A warehouse trolley runs on two driven wheels. This part joins each tyre to its gearbox.

- Tyre: rubber, moulded, cured and bonded onto the part; 200 mm outside, 20 mm thick, 50 mm wide.
- Gearbox output: a flat flange of 142 mm diameter, 16 mm thick, with eight M8 threads on a 126 mm circle, the first 22.5° from the datum. A 103.96 mm spigot stands 25 mm out from its face.
- The flange's face lies 7 mm inboard of the tyre's middle plane.
- Loads: 1.6 kN radial, which may sit on the tyre's edge; 86 N·m peak torque.
- Nothing may stand out beyond the tyre's width.
- Dry indoor use; 600 a year.

The flange has to reach almost to the middle of the wheel, so the section is a rim with a central web. Thick-walled S235 tube suits it: the 104 mm bore is largely there already, and rubber bonds well to blasted and primed steel as it cures.

The web is 14 mm thick, which puts its inner face 7 mm from the middle, on the flange. The 104 mm bore centres on the spigot, and eight 9 mm holes take the screws. Both sides are recessed to 146 mm, 2 mm clear of the flange all round. An M8 head then ends 15 mm from the middle, inside the 25 mm half width. Equal recesses let the wheel go on either way round.

That leaves a 7 mm rim overhanging the web by 18 mm. With the whole load at its edge, on a 60 mm arc, bending is 1,600 × 18 / (60 × 7² / 6) = 59 MPa. Small chamfers lead the spigot and flange in.

The part in FreeCAD (millimetres):

```python
"""Wheel hub."""

import math
import FreeCAD as App
import Part
from FreeCAD import Vector

SIDES = (-1, 1)


def ring(d, count, start=0):
    """Points evenly spaced on a pitch circle."""
    turns = [math.radians(start + 360 * k / count) for k in range(count)]
    return [(d / 2 * math.cos(a), d / 2 * math.sin(a)) for a in turns]


CLEAR = {3: 3.4, 4: 4.5, 5: 5.5, 6: 6.6, 8: 9, 16: 17.5}
LEAD_IN = 0.5
HUB_D = 160
WHEEL_W = 50
HUB_RECESS_D, HUB_WEB = 146, 14
HUB_BORE, HUB_HOLES = 104, ring(126, 8, 22.5)


def rod(d, z0, z1, at=((0, 0),)):
    """Round bosses along z."""
    return [Part.makeCylinder(d / 2, abs(z1 - z0), Vector(x, y, min(z0, z1))) for x, y in at]


def turned(profile):
    """The solid of a profile (radius, height) about z."""
    points = [Vector(r, 0, z) for r, z in profile]
    face = Part.Face(Part.makePolygon(points + points[:1]))
    return face.revolve(Vector(0, 0, 0), Vector(0, 0, 1), 360)


# Half of the section, from the bore out to the rim
lower, upper = [
    [
        (HUB_BORE / 2, s * (HUB_WEB / 2 - LEAD_IN)),
        (HUB_BORE / 2 + LEAD_IN, s * HUB_WEB / 2),
        (HUB_RECESS_D / 2, s * HUB_WEB / 2),
        (HUB_RECESS_D / 2, s * (WHEEL_W / 2 - LEAD_IN)),
        (HUB_RECESS_D / 2 + LEAD_IN, s * WHEEL_W / 2),
        (HUB_D / 2, s * WHEEL_W / 2),
    ]
    for s in SIDES
]

piece = turned(lower + upper[::-1])
piece = piece.cut(rod(CLEAR[8], -HUB_WEB / 2, HUB_WEB / 2, HUB_HOLES))

result = piece
Part.show(result)
```
